Between a vane pump's cam ring and a seat in the housing, 18 mm from the ring, stands a plate that admits inlet oil and passes on 62 kN of thrust. The ring, 82.6 mm across, has two suction and two delivery zones of 54 degrees, alternating every 90 degrees; a plate on its far side has delivery ports between radii of 27.5 and 32 mm, and the rotor between them floats on a 22 mm splined shaft and takes outlet oil, up to 172 bar, at 24 mm radius from both sides. The seat lies in an 82.7 mm bore with a 2 mm corner radius and is open to the inlet beside the suction zones; at 36.5 mm radius two 4 mm pins pass through in line with delivery, and two M4 screws, heads 7 mm wide and 4 mm high, hold the stack on either diagonal, in 2,000 pumps a year.

This plate is a running face, an inlet and a thrust block in one. Ductile iron GJS-600 suits all three: sand cast with its suction openings, then turned, drilled, milled and lapped.

The suction openings are 54 degrees wide and run through the full 18 mm and out through the rim, so oil enters both from the seat side and from around the plate. Opposite the far plate's delivery ports lie blind pockets of the same outline, 3 mm deep. They put the same pressure on both sides of the floating rotor, which would otherwise be pushed against this face. A groove 2 mm wide and 1.5 mm deep at 24 mm radius leads oil from these pockets to the rotor.

The 24 mm bore clears the spline by 1 mm all round. A 2.2 mm chamfer keeps the plate off the seat's corner radius, so it bears on its flat face. Screw heads sink 6 mm, 2 mm below that face. Four screw holes serve both diagonals. The pin holes have 0.04 mm of play, so the plate slides on.

The model, in FreeCAD:

```python
"""Rear inlet plate."""

from math import asin, cos, degrees, radians, sin

import FreeCAD as App
import Part
from FreeCAD import Vector

SEAT_CORNER = 2
d, major = 82.6, 32  # cam ring
inlet_t, bore, port_r, feed_w = 18, 24, 27.5, 2  # plates
feed_r = 24  # rotor
bolt_r, screw, sink_d, sink, pin = 36.5, 4, 7.5, 6, 4
RAMP = 54
SUCTION_CORNER = 4.5
SHADOW_DEPTH = 3
FEED_DEPTH = 1.5
SCREW_PLAY = 0.5
PIN_PLAY = 0.04
SEAT_CHAMFER = SEAT_CORNER + 0.2
Z = Vector(0, 0, 1)


def polar(r, angle):
    return Vector(r * cos(radians(angle)), r * sin(radians(angle)), 0)


def pin_places():
    return [polar(bolt_r, angle) for angle in (90, 270)]


def screw_places():
    """The plates have four holes, so that ring, rotor and vanes can be turned over for the other hand of rotation."""
    return [polar(bolt_r, angle) for angle in (45, 135, 225, 315)]


def suction_port(depth):
    inner = Part.Arc(polar(port_r, RAMP / 2), polar(port_r, 0), polar(port_r, -RAMP / 2)).toShape()
    sides = Part.makePolygon([
        polar(port_r, -RAMP / 2), polar(d * 0.6, -RAMP / 2),
        polar(d * 0.6, RAMP / 2), polar(port_r, RAMP / 2)])
    port = Part.Face(Part.Wire([inner] + sides.Edges)).extrude(Z * depth)
    corners = [e for e in port.Edges if e.BoundBox.ZLength > depth / 2 and e.CenterOfMass.x < port_r]
    return port.makeFillet(SUCTION_CORNER, corners)


def delivery_arc():
    """Radius, half angle and width of a delivery kidney."""
    r, width = (port_r + major) / 2, major - port_r
    return r, RAMP / 2 - degrees(asin(width / 2 / r)), width


def delivery_port(depth):
    r, half, width = delivery_arc()
    start, end = 90 - half, 90 + half
    outline = [
        Part.Arc(polar(major, start), polar(major, 90), polar(major, end)),
        Part.Arc(polar(major, end), polar(r, end) + polar(width / 2, end + 90), polar(port_r, end)),
        Part.Arc(polar(port_r, end), polar(port_r, 90), polar(port_r, start)),
        Part.Arc(polar(port_r, start), polar(r, start) + polar(width / 2, start - 90), polar(major, start))]
    return Part.Face(Part.Wire([arc.toShape() for arc in outline])).extrude(Z * depth)


def feed_groove(depth):
    """A ring with two arms that end inside the delivery kidneys."""
    r = delivery_arc()[0]
    arms = Part.makeBox(2 * r, feed_w, depth, Vector(-r, -feed_w / 2, 0))
    groove = arms.fuse(Part.makeCylinder(feed_r + feed_w / 2, depth))
    groove = groove.cut(Part.makeCylinder(feed_r - feed_w / 2, depth))
    return groove.rotated(Vector(), Z, 90)


def cut_porting(plate, suction_depth, delivery_depth):
    """In a running face: suction cut-outs, delivery kidneys, and the groove that leads their pressure to the vane inserts."""
    for port in (suction_port(suction_depth), delivery_port(delivery_depth)):
        plate = plate.cut(port).cut(port.rotated(Vector(), Z, 180))
    return plate.cut(feed_groove(FEED_DEPTH))


plate = Part.makeCylinder(d / 2, inlet_t)
plate = plate.makeChamfer(SEAT_CHAMFER, [e for e in plate.Edges if e.CenterOfMass.z > inlet_t - 0.01])
plate = cut_porting(plate, inlet_t, SHADOW_DEPTH)
plate = plate.cut(Part.makeCylinder(bore / 2, inlet_t))
for place in pin_places():
    plate = plate.cut(Part.makeCylinder((pin + PIN_PLAY) / 2, inlet_t, place))
for place in screw_places():
    plate = plate.cut(Part.makeCylinder((screw + SCREW_PLAY) / 2, inlet_t, place))
    plate = plate.cut(Part.makeCylinder(sink_d / 2, sink, place + Z * (inlet_t - sink)))

result = plate.removeSplitter()
Part.show(result)
```
